The left head of a two-head machine needs a front cover over its vertical drive. Datum: screwdriver bit axis x = y = 0, y to the rear; z = 0 is the cover's lower edge. The other head is on the +x side.

- It fastens to a plate 88 mm wide, with M3 threads in both edges at y = 109, z = 21, 98 and 200. A separate hood begins at y = 114.5.
- Inside, a motor reaches up to z = 334.
- In front, the screwdriver's rear face is at y = 30. Behind, its bracket moves at y = 37.5 and further back.
- The screwdriver's foot, 60 mm wide, joins the two and travels between z = -66 and 64.
- A 30 g vacuum ejector sits on the +x side at y = 75, z = 296, held by M3 screws 21 mm either side. Its 8 mm stem, which takes a 4 mm vacuum tube inside the cover, and a cable pass inward.
- The cover comes off forward for service, once the screwdriver is off. 300 a year.

The front wall has to pass between the screwdriver and its moving bracket, a 7.5 mm gap. At y = 35 with 1.5 mm sheet it leaves 5 mm in front and 1 mm behind. Where the foot crosses that wall, a notch 62 mm wide and 68 mm high gives it 1 mm at each side and 4 mm above its highest place.

The cover is one blank of steel DC01, laser-cut and bent: a front, two sides that slip over the 88 mm plate, and a lid folded back from the front. It is 91 mm wide and 340 mm high, so the lid clears the motor by 4.5 mm. The lid lies between the sides with 0.7 mm of gap each and needs no weld.

Three screws a side hold it, but with them and the screwdriver out, the ejector's tube and cable still tie it to the head, since their hole is closed. So the ejector is unscrewed first and drawn out sideways, and both are unplugged from it and pushed back through the hole; then the cover draws off forward. For this the cable needs a plug at the ejector that passes a 16 mm hole, and both need 50 mm of slack. The ejector's side has a 16 mm hole for stem and cable, and two M3 clinch nuts, since the sheet is too thin to tap. It is powder-coated.

The model, in OpenSCAD:

```openscad
// Left head cover.

$fn = 96;
eps = 0.01;

SIDES = [-1, 1];
CLEAR_3 = 3.4;  // clearance hole
CLINCH_3 = 4.2;  // clinch nut's hole
COVER_T = 1.5;
BEAM_Y = 197;
EAR_TOP = 53;
BIT_Y = 30;
HEAD_W = 91;
HEAD_H = 340;
HEAD_FRONT = 35;
HEAD_REAR = BEAM_Y - EAR_TOP - BIT_Y;
HEAD_IN = HEAD_W / 2 - COVER_T;
COVER_NOTCH = [62, 68];  // behind the screwdriver
COVER_SCREWS = [21, 98, 200];
EJECTOR_Z = 296;
EJECTOR_Y = 75;
EJECTOR_EARS = 21;
EJECTOR_PORT = 16;
BACK_T = 10;
BACK_Y = HEAD_REAR - BACK_T;
BACK_MID = BACK_Y + BACK_T / 2;

t = COVER_T;
half = HEAD_W / 2;
flat = half - 2 * t;
depth = HEAD_REAR - HEAD_FRONT;

module block(xs, ys, zs) {
    translate([xs[0], ys[0], zs[0]])
        cube([xs[1] - xs[0], ys[1] - ys[0], zs[1] - zs[0]]);
}

// Section of bent sheet: legs a along x and b along y, outer corner at the origin.
module bent(a, b) {
    difference() {
        hull() {
            translate([2 * t, 2 * t]) circle(2 * t);
            translate([a - eps, 0]) square([eps, b]);
            translate([0, b - eps]) square([a, eps]);
        }
        hull() {
            translate([2 * t, 2 * t]) circle(t);
            translate([a, t]) square([eps, b]);
            translate([t, b]) square([a, eps]);
        }
    }
}

// Hole through a side wall.
module side_hole(side, y, z, d) {
    translate([side * (half - t / 2), y, z])
        rotate([0, 90, 0])
            cylinder(d = d, h = t + 2 * eps, center = true);
}

module shell() {
    // front and side walls
    linear_extrude(HEAD_H - 3 * t)
        for (side = SIDES)
            scale([side, 1])
                translate([-half, HEAD_FRONT])
                    bent(half + eps, depth);

    // upper ends of the side walls
    for (side = SIDES)
        translate([side * (half - t / 2), 0, 0])
            block([-t / 2, t / 2], [HEAD_FRONT + 3 * t, HEAD_REAR], [HEAD_H - 4 * t, HEAD_H]);

    // top, with its lip at the front
    translate([-flat + 0.5, 0, 0])
        rotate([90, 0, 90])
            linear_extrude(2 * flat - 1)
                translate([HEAD_FRONT, HEAD_H])
                    mirror([0, 1])
                        bent(depth, 4 * t);
    block([-HEAD_IN + 0.7, HEAD_IN - 0.7], [HEAD_FRONT + 3 * t, HEAD_REAR], [HEAD_H - t, HEAD_H]);
}

module notch(radius = 3) {
    translate([0, HEAD_FRONT + t / 2, 0])
        rotate([90, 0, 0])
            linear_extrude(2 * t, center = true)
                offset(r = radius)
                    square([COVER_NOTCH[0] - 2 * radius, 2 * (COVER_NOTCH[1] - radius)], center = true);
}

difference() {
    shell();

    for (side = SIDES, z = COVER_SCREWS)
        side_hole(side, BACK_MID, z, CLEAR_3);

    notch();

    // ejector's clinch nuts and port
    for (k = SIDES)
        side_hole(1, EJECTOR_Y + k * EJECTOR_EARS, EJECTOR_Z, CLINCH_3);
    side_hole(1, EJECTOR_Y, EJECTOR_Z, EJECTOR_PORT);
}
```
